We need the ring through which one of the hub's one-way clutches drives the aluminium shell. 60,000 a year.

Measure from the shoulder in the shell. The ring sits in a 71.4 mm bore, 7 mm deep, open on the side away from the shoulder. Inside it turns a pawl carrier 65.9 mm across, from 0.2 to 7 mm.

The carrier has two pawls, opposite each other and 4.5 mm wide, between 0.3 and 4.8 mm. Each raised tip is a flat face 1.55 mm high that reaches from 33.0 to 34.3 mm radius. It pushes forward, which is clockwise seen from the open side, along its blade, 36 degrees outward of the tangent. Folded, a pawl stays within 33.0 mm.

The clutch passes 72 N m, about 1.3 kN a pawl, and must catch within 20 degrees. At assembly the carrier enters from the open side with its pawls sprung out. The ring runs in oil.

The pawls are opposite each other and must strike together, so the number of notches is even. I take 24, which catch within 15 degrees and leave about 3.6 mm of land between notches at the bore.

The bore is 33.1 mm in radius, just outside a folded pawl. Each notch goes 1.2 mm deeper and has a face square to the blade, so that the tip bears flat. About 1.3 mm of steel is left behind the notches, and the shell backs it against the outward part of the thrust.

The ring is 16MnCr5, made from 73 x 5 mm tube, as the pawls need a hard face. The notches run right through.

Outside, it is knurled and 0.06 mm over the shell's bore, to hold the torque in aluminium. The first 1 mm is a pilot 0.2 mm under the bore, which starts the ring straight. At the open end a cone, 1.5 mm wide, folds the pawls as the carrier goes in; it ends clear of their working width.

CAD program (CadQuery, mm):

```python
"""Large ratchet."""

import cadquery as cq

PRESS = 0.06
SMALL_W = 7
PAWL_REST = 19
PAWL_LIFT = 12
PAWL_SINK = 3.3
PAWL_BACK = 3.5
PAWL_BELLY = -0.95
PAWL_TIP = [(7.5, PAWL_BELLY), (7.5, 0.6)]
RATCHET = {"cage": (25.6, 20), "driver": (30.9, 24), "ring": (33.1, 24)}  # radius of the tips, teeth
LEAD_IN = 1.5
PILOT_L = 1
LARGE_RATCHET_D = 71.4


def pawl_seat(ratchet):
    """A folded drive pawl's place in the piece that carries it; its tip points forward."""
    return (
        cq.Workplane("XY", origin=(RATCHET[ratchet][0] - PAWL_SINK, PAWL_BACK, 0))
        .transformed(rotate=(0, 0, PAWL_REST - 90))
    )


def ratchet_bore(ratchet, tip, back, width):
    """A bore with notches that take the raised pawl's tip squarely."""
    radius, teeth = RATCHET[ratchet]
    (x0, y0), (x1, y1) = tip
    notch = (
        pawl_seat(ratchet)
        .transformed(rotate=(0, 0, PAWL_LIFT))
        .polyline([(0, y0), (2 * x0 - x1 + 0.04, 2 * y0 - y1), (x1 + 0.04, y1 + 0.05), (0, back)])
        .close()
        .extrude(width)
    )
    bore = cq.Workplane("XY").circle(radius).extrude(width)
    for i in range(teeth):
        bore = bore.union(notch.rotate((0, 0, 0), (0, 0, 1), i * 360 / teeth))
    return bore


def lead_in(ratchet, z):
    tips = RATCHET[ratchet][0]
    return make_cup([(0, z), (tips + LEAD_IN, z), (tips - 0.1, z - LEAD_IN), (0, z - LEAD_IN)])


def make_cup(corners):
    return cq.Workplane("XZ").polyline(corners).close().revolve(360, (0, 0, 0), (0, 1, 0))


ratchet = "ring"
diameter = LARGE_RATCHET_D
width = SMALL_W

ring = (
    cq.Workplane("XY")
    .circle(diameter / 2 - 0.1)
    .extrude(PILOT_L)
    .union(
        cq.Workplane("XY", origin=(0, 0, PILOT_L))
        .circle((diameter + PRESS) / 2)
        .extrude(width - PILOT_L)  # knurled
    )
    .cut(ratchet_bore(ratchet, PAWL_TIP, 2.75, width))
    .cut(lead_in(ratchet, width))
)

result = ring
```
